A drone's power tether hangs from a lifting eye so that its plugs carry no pull. This part brings that pull up through the plastic belly to the frame.

- Above: a deck of 3 mm aluminium. It has a 12.2 mm centre hole and four holes for M4 screws from above, on a 35 mm circle.
- Below: the belly's outer face is 27 mm under the deck's underside, with a 25.3 mm hole. The belly must take none of the load.
- The eye is a DIN 580 M10 with a 17 mm thread and a 25 mm collar.
- Pull: 1,500 N downward.
- Water must not reach the inside through the part.
- Needed: 150 a year.

The pull has to bypass the belly, so the post reaches 28 mm down from the deck, 1 mm beyond the belly's face. The eye's collar then tightens against metal and can't press on the plastic.

It is turned from 6061 bar. The shank is 25 mm across, as wide as the eye's collar, and passes the belly's hole with a little room for sealant. At the top a 44 mm flange, 6 mm thick, is tapped for the four M4 screws. They share 1,500 N, 375 N each, and the flange spreads any sideways tug on the deck. A 12 mm pilot, 2.5 mm high, centres it and stays below the deck's top.

The M10 thread is 20 mm deep for the eye's 17 mm. Its drill runs on to about 27 mm and stops over 3 mm short of the pilot's top, so the hole stays blind and no water gets through.

The model, in CadQuery:

```python
"""Anchor post. Pilots in the lower deck, whose underside is z = 0, is screwed to it, and takes the tether's eye."""

import cadquery as cq

BELLY_Z = 180  # height of the belly's outer face above the ground, so that the tether's plugs hang free under it
FRAME_Z = BELLY_Z + 60
EDGE = 0.5  # lead-in chamfer
SADDLE_H = 60
LOWER_T = 3
DECK_Z = FRAME_Z - SADDLE_H / 2
ANCHOR_D = 25
ANCHOR_FLANGE = (44, 6)
ANCHOR_PILOT = (12, 2.5)
ANCHOR_PCD = 35
ANCHOR_TAP = 20
EYE_THREAD = (10, 17)  # DIN 580 M10

PITCHES = {3: 0.5, 4: 0.7, 5: 0.8, 10: 1.5}


def tap_drill_depth(size, depth):
    return depth + 3 * PITCHES[size]


def tapped(size, depth):
    """A blind tapped hole going up from z = 0, with its drill's run-on and point."""
    core, drilled = size - PITCHES[size], tap_drill_depth(size, depth)
    return (
        cq.Workplane("XZ")
        .polyline([
            (0, 0),
            (size / 2, 0),
            (size / 2, depth),
            (core / 2, depth),
            (core / 2, drilled),
            (0, drilled + 0.3 * core),
        ])
        .close()
        .revolve(360, (0, 0, 0), (0, 1, 0))
    )


ANCHOR_L = DECK_Z - LOWER_T - BELLY_Z + 1  # stands proud of the belly, so that the shell takes none of the pull

shank = cq.Workplane("XY").circle(ANCHOR_D / 2).extrude(-ANCHOR_L).faces("<Z").edges().chamfer(EDGE)
pilot = cq.Workplane("XY").circle(ANCHOR_PILOT[0] / 2).extrude(ANCHOR_PILOT[1]).faces(">Z").edges().chamfer(EDGE)
flange = (
    cq.Workplane("XY")
    .circle(ANCHOR_FLANGE[0] / 2)
    .polarArray(ANCHOR_PCD / 2, 45, 360, 4)
    .circle(4 / 2)
    .extrude(-ANCHOR_FLANGE[1])
)

post = (
    flange
    .union(shank)
    .union(pilot)
    .cut(tapped(EYE_THREAD[0], ANCHOR_TAP).translate((0, 0, -ANCHOR_L)))
)

result = post
```
